If a manipulator's ladle is driven down onto an obstacle, its 130 mm track rollers are forced upward, and a rail above each must hold it down. Take the front stop's rear face as zero. The roller's axis travels from 95 to 515 mm, with its tread's top 3 to 5 mm below a level line, and pushes up with 18 kN anywhere on that way. At the front the rail hangs on a 12 mm dowel, pointing along the track, 1 mm below the level line; it stands 23 mm out of the stop's rear face. At the rear it sits on a post whose top is at the line, from 610 to 655 mm, with M10 threads at 621 and 643. Dowel and threads lie 10 mm in from the post's outer face. The tread begins 7 mm in from that face, and a larger flange begins 35 mm in. We need 80 a year.

This is a beam held at both ends, with a load that can stand anywhere between. Taken as freely supported over 621 mm, 18 kN at mid-span gives 2.8 kN m. I laser-cut it from 20 mm S355 plate, set on edge. The thickness covers 13 mm of the tread and stays 15 mm clear of the flange.

The middle is 58 mm deep: 2.8 × 10⁶ / (20 × 58² / 6) = 250 MPa, acceptable for a rare event. The moment falls towards the ends, so the back slopes down to 43 and 46 mm over the ends of the roller's way, where the stress is still about 230 MPa.

The dowel lies almost on the underside's line. A foot therefore drops 22 mm at the front and leaves 15 mm of steel above and below the hole, which is reamed 23 mm deep. The foot ends after 30 mm and slopes away from the roller. At the rear, a 30 mm high heel takes the two M10 screws from above.

CAD program (FreeCAD, mm):

```python
"""Keeper rail. X runs rearward along the track and Y up; the front stop's rear face is X = -405, the level line Y = 1712."""

import FreeCAD as App
import Part
from FreeCAD import Vector

CLEAR = {4: 4.5, 5: 5.5, 6: 6.6, 8: 9, 10: 11, 12: 13.5, 16: 17.5, 20: 22, 24: 26}  # ISO 273 medium
ROLLER_Z = 1642
ROLLER_REAR = 110
FLOOR_FRONT = -345
POST_W = 60
STRIP_TOP = 1732
NOSE_Y = FLOOR_FRONT - POST_W
ROLLER_D = 130
BUFFER_H = 30
STOP_POST_L = 45
STOP_POST_Y = ROLLER_REAR + ROLLER_D / 2 + BUFFER_H
RAIL, RAIL_Z, RAIL_FOOT, RAIL_HEEL = 20, ROLLER_Z + ROLLER_D / 2 + 5, (30, 22), 30  # the keeper rails are deep enough for the drive's whole push
RAIL_BACK = [(200, RAIL_Z + RAIL_HEEL), (110, 1758), (40, 1770), (-200, 1770), (-310, 1755)]
RAIL_DOWEL, RAIL_DOWEL_IN, RAIL_DOWEL_Z = (12, 40), 23, RAIL_Z - 1
RAIL_SCREWS = (STOP_POST_Y + 11, STOP_POST_Y + 33)

(foot, drop), end = RAIL_FOOT, STOP_POST_Y + STOP_POST_L
corners = [
    (NOSE_Y, RAIL_Z - drop),
    (NOSE_Y + foot, RAIL_Z - drop),
    (NOSE_Y + foot + drop, RAIL_Z),
    (end, RAIL_Z),
    (end, RAIL_Z + RAIL_HEEL),
    *RAIL_BACK,
    (NOSE_Y, STRIP_TOP),
]
outline = Part.makePolygon([Vector(x, y, 0) for x, y in corners + corners[:1]])
rail = Part.Face(outline).extrude(Vector(0, 0, RAIL))

holes = [
    Part.makeCylinder(CLEAR[10] / 2, RAIL_HEEL + 4, Vector(x, RAIL_Z - 2, RAIL / 2), Vector(0, 1, 0))
    for x in RAIL_SCREWS
]
holes.append(
    Part.makeCylinder(RAIL_DOWEL[0] / 2, RAIL_DOWEL_IN + 2, Vector(NOSE_Y - 2, RAIL_DOWEL_Z, RAIL / 2), Vector(1, 0, 0))
)

result = rail.cut(holes)
Part.show(result)
```
